We need a single-acting piston for a 50 mm anodised aluminium bore: 0.6 MPa, 1,180 N, 200 mm/s, a million greased strokes, 1,500 pieces a year.

In front it carries a hard steel cone liner; count from the liner's mouth. The liner's 41 mm collar ends at 13. Next comes a 37.04 mm press seat to 21, then a tapered tail, from 33 mm across down to 18.8 mm at 51. Jaw tails inside the liner can reach 56.

A return spring, 41.9 mm inside and 47.5 outside, pushes on the piston at 23 and needs centring. The cylinder cap stops the piston at 40. Behind that stop the cap has a 33 mm recess to 52, then a 28 mm dish to 60.5. Fill that space as far as you can, since air left there is wasted at every stroke. Metal must not rub on the bore.

The steel liner takes the wear, so the piston itself can be light: 6061-T6, turned in two chuckings and hard anodised.

Its land is 49.6 mm across and 17 long, which leaves 0.2 mm a side to the bore. Two 4 mm PTFE guide rings carry it. Between them a 45 x 2.65 nitrile O-ring sits in a 45.4 mm groove, squeezed by 13%. The guide-ring grooves are 46.82 mm, 0.08 under the standard size, because anodising and the pressed-in liner both take up play.

In front of the land, a 41 mm guide 10 mm long enters the spring and centres it. The liner presses into a 37 mm seat in this guide. Behind the seat, the hollow follows the liner's taper closely and backs its wall.

The boss tapers from 30 to 22 mm and stops 1 mm short of the dish's floor. Its own floor is 2.8 mm thick and clears the jaw tails by 0.7 mm.

The part in CadQuery (millimetres):

```python
"""Piston."""

from math import cos, radians, sin, tan
import cadquery as cq


def sind(angle):
    return sin(radians(angle))


def cosd(angle):
    return cos(radians(angle))


def tand(angle):
    return tan(radians(angle))


LEAD_IN = 0.5
SMALL_LEAD = 0.3
NOSE_X = -10
NOSE_LENGTH = 35
SQUARE_LENGTH = 110
SHOULDER_X = NOSE_X + NOSE_LENGTH
REAR_X = SHOULDER_X + SQUARE_LENGTH
BORE_D = 50
STROKE = 45.5  # to where the edges meet
OVERTRAVEL = 5.5  # the jaws' bending takes 2.6 of it at the rated cut; the rest takes up 0.3 of wear on each edge
STOP_X = 32
SPIGOT_LENGTH = 12
JAW_OPEN = 8
CAM_X, CAM_Y, CAM_R = 75, -21.2, 30  # the crown's arc
MOUTH_X = STOP_X + STROKE + OVERTRAVEL
LAND_D, LAND_LENGTH = BORE_D - 0.4, 17
LAND_END = REAR_X - SPIGOT_LENGTH - MOUTH_X
LAND_START = LAND_END - LAND_LENGTH
RIB = 1  # in front of each groove
BAND_GROOVE_D, BAND_GROOVE_WIDTH = 46.9, 4
BAND_PLAY = 0.08  # both grooves are cut this much deeper in diameter, for the anodising of piston and bore and the swell round the pressed liner
GROOVE_D, GROOVE_WIDTH = 45.4, 3.6  # squeezes the ISO 3601 ring by 13%
GROOVE_START = LAND_START + BAND_GROOVE_WIDTH + 2 * RIB
BAND_STARTS = (LAND_START + RIB, GROOVE_START + GROOVE_WIDTH + RIB)
GUIDE_D = 41
BOSS_D, BOSS_END_D, BOSS_END = 30, 22, LAND_END + 19.5
PISTON_FLOOR = 2.8
ENTRY_ANGLE, CUT_ANGLE = 14, 12
LINER_WALL = 2.8
LINER_COLLAR, LINER_SEAT_D, LINER_SEAT = 13, 37, 8
LINER_PLAY = 0.05


def cone_apex(opening, angle):
    """x of the apex of a cone of that half angle which touches the tails at that opening."""
    x = CAM_X * cosd(opening) - CAM_Y * sind(opening) + CAM_R * sind(angle)
    y = CAM_X * sind(opening) + CAM_Y * cosd(opening) + CAM_R * cosd(angle)
    return x + y / tand(angle)


ENTRY_APEX = cone_apex(JAW_OPEN, ENTRY_ANGLE) - MOUTH_X
CUT_APEX = cone_apex(0, CUT_ANGLE) + STROKE - MOUTH_X


def cone_radius(z):
    return max((ENTRY_APEX - z) * tand(ENTRY_ANGLE), (CUT_APEX - z) * tand(CUT_ANGLE))


def piston_inside():
    """(r, z) of the piston's hollow: the liner's seat, then a cone that backs its wall."""
    seat_r, seat_end = LINER_SEAT_D / 2, LINER_COLLAR + LINER_SEAT + LEAD_IN
    floor = BOSS_END - PISTON_FLOOR
    return [(seat_r + LEAD_IN, LINER_COLLAR), (seat_r, LINER_COLLAR + LEAD_IN), (seat_r, seat_end),
            *[(cone_radius(z) + LINER_WALL + LINER_PLAY, z) for z in (seat_end, floor)], (0, floor)]


def piston_grooves():
    """(diameter, start, width) of the grooves in the land, from the front."""
    front, rear = [(BAND_GROOVE_D - BAND_PLAY, start, BAND_GROOVE_WIDTH) for start in BAND_STARTS]
    return [front, (GROOVE_D, GROOVE_START, GROOVE_WIDTH), rear]


land_r = LAND_D / 2
piston = (
    cq.Workplane("XZ")
    .polyline([(GUIDE_D / 2, LINER_COLLAR), (GUIDE_D / 2, LAND_START), (land_r - SMALL_LEAD, LAND_START),
               (land_r, LAND_START + SMALL_LEAD), (land_r, LAND_END - LEAD_IN), (land_r - LEAD_IN, LAND_END),
               (BOSS_D / 2, LAND_END), (BOSS_END_D / 2, BOSS_END), (0, BOSS_END), *reversed(piston_inside())])
    .close()
    .revolve(360, (0, 0), (0, 1))
)
for groove_d, start, width in piston_grooves():
    piston = piston.cut(
        cq.Workplane("XY", origin=(0, 0, start)).circle(BORE_D / 2).circle(groove_d / 2).extrude(width)
    )

result = piston
```
